A thruster hangs on a metal strut outside the stern of a 3 mm ASA hull. We need the piece inside that takes the strut's two M8 studs and spreads their load. Two a boat, 80 a year.

Datum: x aft of amidships, z above the ground, everything centred on the thruster. The transom's outer face passes x 494 at z 322 and comes forward by 3.5° going down. The studs stand square to it at z 152 and 232. Below, a flat runs over the thruster, its outside at z 128 at x 392 and z 133 at x 482. The corner between the two is rounded, starting 12 mm from it on each outer face.

Thrust is 50 N, both ways, at z 71. In a grounding the strut bends at about 200 N there, and the hull must survive that. Inside is free aft of x 375 and up to z 320. The hull's outside is under water, so the studs must not open a leak.

At 200 N the load acts 81 mm below the lower stud. Over 80 mm between studs that puts about 200 N on the upper one and 400 N on the lower. A thin shell should not take that at two points, so the knee is bonded to both faces: 154 mm up the transom and 63 mm along the flat. It is 34 wide, with its corner cut back to clear the shell's rounding.

Sintered PA12 suits 80 a year and follows the raked faces without a mould. It is sealed with epoxy, which shuts its pores. The flanges are 4 mm, and a 5 mm web runs between toe and top as a gusset.

Two 20 mm bosses hold 9 mm holes, 15 deep, for M8 inserts melted in. The holes are blind, so water that follows a stud stops there.

The part in build123d (millimetres):

```python
"""Transom knee. Bonded to the transom and to the flat over the thruster, so that the strut bends before the shell is hurt; its studs stand in blind holes"""

import math
from build123d import *

WALL = 3
JOINT_Z = 322  # height at which the transom's outer face passes TRANSOM_X
HULL_Y = 262  # centre of each hull
CHINE_Z = 133
TRANSOM_X, TRANSOM_RAKE = 494, 3.5
STEP_X, STEP_Z = 392, 128  # where the flat over each thruster begins


def tan(degrees):
    return math.tan(math.radians(degrees))


def sin(degrees):
    return math.sin(math.radians(degrees))


def cos(degrees):
    return math.cos(math.radians(degrees))


def transom(y, z):
    return TRANSOM_X - (JOINT_Z - z) * tan(TRANSOM_RAKE), y, z


def twin(place):
    """The same place on the port side."""
    plane = Plane(place)
    flip = lambda v: (v.X, -v.Y, v.Z)
    return Plane(flip(plane.origin), x_dir=flip(plane.x_dir), z_dir=flip(plane.z_dir)).location


def pair(place):
    return [twin(place), place]


def at(places, spots, z=0.0):
    return [place * Pos(*spot, z) for place in places for spot in spots]


def raised(places, z):
    return at(places, [(0, 0)], z)


INSERT_D = {6: 7, 8: 9}
INSERT_HOLE = 15
STRUT_BOLT_Z = (152, 232)
STRUT_BOLTS = [p for z in STRUT_BOLT_Z for p in pair(Plane(transom(HULL_Y, z), x_dir=(0, 1, 0), z_dir=(cos(TRANSOM_RAKE), 0, -sin(TRANSOM_RAKE))).location)]
KNEE_TOE, KNEE_HEEL, KNEE_TOP, KNEE_WIDE, KNEE_FLANGE, KNEE_WEB = 405, (468, 146), 300, 34, 4, 5  # inside each transom
KNEE_BOSS = 20
KNEE_BOSS_LONG = 22


def pegs(d, z0, z1, places, mode=Mode.ADD):
    """Cylinders along the z of each place."""
    add([Solid.make_cylinder(d / 2, z1 - z0, Plane(place).offset(z0)) for place in places], mode=mode)


KNEE_STUDS = raised([Pos(0, -HULL_Y, 0) * bolt for bolt in STRUT_BOLTS[1::2]], -WALL)

rise = (CHINE_Z - STEP_Z) / (transom(0, CHINE_Z)[0] - STEP_X)
on_flat = lambda x: (x, STEP_Z + rise * (x - STEP_X) + WALL * math.hypot(1, rise))
on_transom = lambda z: (transom(0, z)[0] - WALL / cos(TRANSOM_RAKE), z)
bed = [on_flat(KNEE_TOE), on_flat(KNEE_HEEL[0]), on_transom(KNEE_HEEL[1]), on_transom(KNEE_TOP)]
inward = [(0, 1), (-0.4, 1), (-1, 0.4), (-1, 0)]
back = lambda by: [(x + dx * by, z + dz * by) for (x, z), (dx, dz) in zip(bed, inward)]
with BuildPart() as knee:
    with BuildSketch(Plane.XZ):
        Polygon(*bed, *back(KNEE_FLANGE)[::-1], align=None)
    extrude(amount=KNEE_WIDE / 2, both=True)
    with BuildSketch(Plane.XZ):
        Polygon(*bed, *back(2 * KNEE_FLANGE)[::-3], align=None)
    extrude(amount=KNEE_WEB / 2, both=True)
    pegs(KNEE_BOSS, -KNEE_BOSS_LONG, -1, KNEE_STUDS)
    pegs(INSERT_D[8], -INSERT_HOLE, 1, KNEE_STUDS, Mode.SUBTRACT)

result = knee.part
```
